The head of a ball launcher nods 25° each way, with stops at 26.5°. This part turns it and is also its bearing on one side.

Datum: the nodding axis; x forward, y up, z outward from the face of the head's carrier arm. The arm is 3.6 mm thick, with a 9.1 mm hole on the axis and a pilot for a 2.9 mm screw at (4.2, 11). A wall of the carrier stands at x 7.5. A fixed 6 mm steel pin comes through the hole and ends at z 5.5; it is only pressed in, and must not creep outward.

The driving pinion sits 72 mm from the axis, 165° round from forward at mid-travel: 20 teeth, module 0.8, 20°, thinned by 0.08 mm, z 0 to 6.5. It holds up to 0.86 N m at the head. The pin carries about 50 N when a hand forces the head against a stop. The pinion's mount is glass-filled nylon, and the mesh must stay free at 60 °C. 10,000 a year.

72 mm centres with a 20-tooth pinion make this a slice of a 160-tooth wheel. Travel to both stops is 53°; 27 teeth at 2.25° span 61° and keep the mesh full at the ends. The tooth load is only 0.86 / 0.064 = 13 N.

Moulded acetal can be gear and bearing in one. A 9 mm spigot fills the arm's hole and centres the teeth on the pin itself. The bore is blind, ending 0.5 mm beyond the pin, so the pin cannot creep out. Its 50 N over 6 x 9 mm is under 1 MPa.

Acetal grows more than the pinion's mount, so the teeth are thinned by 0.24 mm and the roots are 1.5 modules deep.

The plate is 3 mm thick with a window in it; only the toothed rim is 6.5 mm wide. One screw and the edge beside the carrier's wall keep it from turning. The gate sits on the free lower edge, where its mark keeps nothing from seating.

The model, in build123d:

```python
"""Pitch sector."""

from math import acos, cos, degrees, hypot, pi, radians, sin, tan
from build123d import *

DRAFT = 1.0
CLEAR = 3.2
SEAT = 3
PINION_FACE = (10.5, 17)
MODULE = 0.8
WHEEL_THINNING, DEEP_DEDENDUM = 0.24, 1.5  # heat swells this acetal gear more than the pinion's glass-filled mount
SECTOR_TEETH, SECTOR_SLICE, PITCH_MOTOR_TURN = 160, 27, 165
SECTOR_EDGE = 16.4  # the sector's free edge, level with its last tooth, takes the gate
PIN = 6
PIN_L = 16
CHEEK_IN = 27.5
ARM_IN = 34.4
ARM_OUT = 38
BUSH = 9
ARM_SCREW = (4.2, 11)
WING_X = 7.5
WING_H = 14.3
Z = Vector(0, 0, 1)
CUT = Mode.SUBTRACT


def polar(r, angle):
    return r * cos(radians(angle)), r * sin(radians(angle))


def outline(points):
    """A flat face through the points; a third number rounds that corner."""
    face = Face(Wire.make_polygon([p[:2] for p in points]))
    for p in points:
        if len(p) > 2:
            face = face.fillet_2d(p[2], [min(face.vertices(), key=lambda v: hypot(v.X - p[0], v.Y - p[1]))])
    return face if face.normal_at().Z > 0 else -face


def rod(at, way, d, length, draft=0):
    """A round post or hole; with draft it narrows as it goes."""
    plane = Plane(at, z_dir=way)
    return Solid.make_cone(d / 2, d / 2 - length * tan(radians(draft)), length, plane) if draft else Solid.make_cylinder(d / 2, length, plane)


def turned(points, plane=Plane.XY, angle=360):
    """A profile of (radius, height) turned about the plane's normal."""
    return plane * Solid.revolve(Plane.XZ * outline(points), angle, Axis.Z)


def upward(face):
    return face if face.normal_at().Z > 0 else -face


def toothed(module, teeth, count, thinning, dedendum):
    """Involute teeth of 20 degrees, the middle one on +x: a whole wheel, or a slice with count teeth."""
    pitch = module * teeth / 2
    base, root, tip = pitch * cos(radians(20)), pitch - dedendum * module, pitch + module
    involute = lambda r: tan(acos(base / r)) - acos(base / r)
    half = lambda r: degrees((pi * module / 2 - thinning) / (2 * pitch) + involute(pitch) - involute(max(r, base)))
    low, step, edges = max(root, base), 360 / teeth, []
    middles = [(k - (count - 1) // 2) * step for k in range(count)]
    for a in middles:
        for s in (-1, 1):
            edges.append(Edge.make_three_point_arc(*(polar(r, a + s * half(r)) for r in (low, (low + tip) / 2, tip))))
            if root < base:
                edges.append(Edge.make_line(polar(root, a + s * half(base)), polar(base, a + s * half(base))))
        edges.append(Edge.make_line(polar(tip, a - half(tip)), polar(tip, a + half(tip))))
        if count == teeth or a != middles[-1]:
            edges.append(Edge.make_line(polar(root, a + half(low)), polar(root, a + step - half(low))))
    if count < teeth:
        edges += [Edge.make_line((0, 0), polar(root, a)) for a in (middles[0] - half(low), middles[-1] + half(low))]
    return upward(Face(Wire.combine(edges)[0]))


def pivot_bush():
    """The plain bearing on the pin: a spigot in the carrier's arm, a boss, and a blind bore that keeps the pin in. Its z is outward from the arm."""
    mouth, end = ARM_IN - ARM_OUT, CHEEK_IN + PIN_L + 0.5 - ARM_OUT
    spigot = turned([(0, mouth), (BUSH / 2 - 0.3, mouth), (BUSH / 2, mouth + 0.8), (BUSH / 2, 0), (0, 0)])
    bore = turned([(0, mouth), (PIN / 2 + 0.4, mouth), (PIN / 2 + 0.14, mouth + 0.4), (PIN / 2 + 0.05, end), (0, end)])
    return spigot, rod((0, 0, SEAT), Z, 11, end + 1.8 - SEAT, DRAFT), bore


root, reach = MODULE * (SECTOR_TEETH / 2 - DEEP_DEDENDUM), 180 * (SECTOR_SLICE - 0.5) / SECTOR_TEETH
ends = [PITCH_MOTOR_TURN - reach, PITCH_MOTOR_TURN + reach]
spigot, boss, bore = pivot_bush()
with BuildPart() as sector:
    with BuildSketch():
        add(toothed(MODULE, SECTOR_TEETH, SECTOR_SLICE, WHEEL_THINNING, DEEP_DEDENDUM), rotation=PITCH_MOTOR_TURN)
        Circle(root - 2.4, mode=CUT)
    extrude(amount=PINION_FACE[1] - PINION_FACE[0])
    with BuildSketch():
        rim = [polar(root - 0.4, ends[0] + k * reach / 3) for k in range(7)]
        add(outline([(WING_X - 0.1, -SECTOR_EDGE), (WING_X - 0.1, WING_H + 0.5), (-3, WING_H + 0.5, 6), *rim]))
        add(outline([(*polar(22, PITCH_MOTOR_TURN), 3), *((*polar(root - 9, a), 3) for a in (ends[0] + 9, PITCH_MOTOR_TURN, ends[1] - 9))]), mode=CUT)
    extrude(amount=SEAT)
    add([spigot, boss])
    add([bore, rod((*ARM_SCREW, 0), Z, CLEAR, SEAT)], mode=CUT)

result = sector.part
```
